- Drives a drone's rotor from a small motor: 7.5 mN m at 7,700 rpm on the rotor, without grease changes.
- Heights from the ground; datum is the rotor axis.
- Pinion: brass, 7 teeth, module 0.3, 20°, profile shift +0.5, tip 2.92 mm, from 16.2 to 19.2, its axis 6.45 away.
- Shaft: knurled foot 1.7 mm from 15.1 to 18.05, then a cone to 1.99 at 18.35. The gear goes on from below.
- Ball bearing above: lower face at 18.6, inner ring 3.0 outside, fixed flange 6.2 across.
- The rotor floats 0.3 mm. In flight it rises, and the gear passes 0.8 N of lift to the inner ring alone.
- A lamp board lies below 14.5.
- 200,000 a year.

Centres of 6.45 mm at module 0.3 need 43 teeth in all, so the gear has 36, with a shift of -0.5 to match the pinion. The ratio is 5.14. Tooth load is 7.5 / 5.4 = 1.4 N on a face 1.8 mm wide. The tooth is 0.42 mm thick at the root, and a load at its tip has a lever of 0.67 mm, so the root sees 6 x 1.4 x 0.67 / (1.8 x 0.42²) = 18 MPa. Acetal carries that and runs dry against brass. The face stays inside the pinion's length at both ends of the float.

The bore is 1.62 mm on a 1.7 mm knurl. The hub extends down to 15.4 for grip, and its bore opens at the top to seat on the shaft's cone.

When the rotor rises, only the hub's end, 2.9 mm across, may touch the bearing. The four spokes therefore lie 0.25 mm below it, clear of the fixed flange, and the rim starts at 3.9 mm radius, outside that flange. Spokes, hub wall and rim are all about 1 mm thick, which limits sink and warping.

The part in CadQuery (millimetres):

```python
"""Gear."""

from math import acos, cos, degrees, pi, radians, sin, tan
import cadquery as cq

DRAFT = 0.75
MODULE, PINION_TEETH, GEAR_TEETH, SHIFT, BACKLASH = 0.3, 7, 36, 0.5, 0.06
PINION_TIP = 2.92
GEAR_TIP = 11.16
CENTRES = MODULE * (PINION_TEETH + GEAR_TEETH) / 2
GEAR_HUB = 15.4
GEAR_LOW = 16.5
GEAR_HIGH = 18.3
BEARING_LOW = 18.6
SHAFT_D = 2
KNURL_D = 1.7
KNURL_GRIP = 0.08
SHAFT_PLAY, END_FLOAT = 0.01, 0.3  # the shaft slides in its bearings and floats endwise, so that a warm pod never clamps them
JOURNAL_D, GEAR_STOP = SHAFT_D - SHAFT_PLAY, BEARING_LOW - END_FLOAT
GEAR_WEB = GEAR_STOP - 0.25  # the spokes lie below the hub, clear of the bearing's flange when the rotor lifts


def turned(profile):
    """A solid of revolution about z from (radius, height) corners."""
    return cq.Workplane("XZ").polyline(profile).close().revolve(360, (0, 0, 0), (0, 1, 0))


def polar(r, angle):
    return r * cos(radians(angle)), r * sin(radians(angle))


def teeth(count, shift, z, tip, root, backlash=0.0):
    """An involute outline of 20 degrees with a tooth on +x, between these radii."""
    pitch, angle = MODULE * count / 2, radians(20)
    base = pitch * cos(angle)
    half = (MODULE * (pi / 2 + 2 * shift * tan(angle)) - backlash) / (2 * pitch) + tan(angle) - angle
    radii = [root, (root + tip) / 2, tip]
    spans = [degrees(half - (tan(a) - a)) for a in (acos(min(base / r, 1)) for r in radii)]
    outline = cq.Workplane("XY", origin=(0, 0, z)).moveTo(*polar(root, -spans[0]))
    for k in range(count):
        at = 360 * k / count
        up = [polar(r, at - s) for r, s in zip(radii, spans)]
        down = [polar(r, at + s) for r, s in zip(radii, spans)][::-1]
        outline = (
            outline.threePointArc(up[1], up[2])
            .lineTo(*down[0])
            .threePointArc(down[1], down[2])
            .lineTo(*polar(root, at + 360 / count - spans[0]))
        )
    return outline.close()


def make_gear():
    rim = 3.9
    height = GEAR_HIGH - GEAR_LOW
    gear = teeth(GEAR_TEETH, -SHIFT, GEAR_LOW, GEAR_TIP / 2, CENTRES - PINION_TIP / 2 - 0.4 * MODULE, BACKLASH).extrude(height)

    # windows between four spokes
    plane = cq.Workplane("XY", origin=(0, 0, GEAR_LOW))
    spokes = plane.rect(9, 0.9).extrude(height).union(plane.rect(0.9, 9).extrude(height))
    windows = plane.circle(rim).circle(2).extrude(height).cut(spokes)
    recess = cq.Workplane("XY", origin=(0, 0, GEAR_WEB)).circle(rim).extrude(GEAR_HIGH - GEAR_WEB)
    gear = gear.cut(windows).cut(recess)

    bore = (KNURL_D - KNURL_GRIP) / 2
    hub = 3.7 / 2
    hub_root = hub + (GEAR_LOW - GEAR_HUB) * tan(radians(DRAFT))
    gear = gear.union(turned([(0, GEAR_WEB), (3.6 / 2, GEAR_WEB), (2.9 / 2, GEAR_STOP), (0, GEAR_STOP)]))
    gear = gear.union(turned([(0, GEAR_HUB), (hub, GEAR_HUB), (hub_root, GEAR_LOW), (0, GEAR_LOW)]))
    # the bore's lead-in stops on the shaft's cone
    return gear.cut(turned([(0, GEAR_HUB), (bore, GEAR_HUB), (bore, GEAR_WEB - 0.08), (JOURNAL_D / 2 - 0.025, GEAR_STOP), (0, GEAR_STOP)]))


result = make_gear()
```
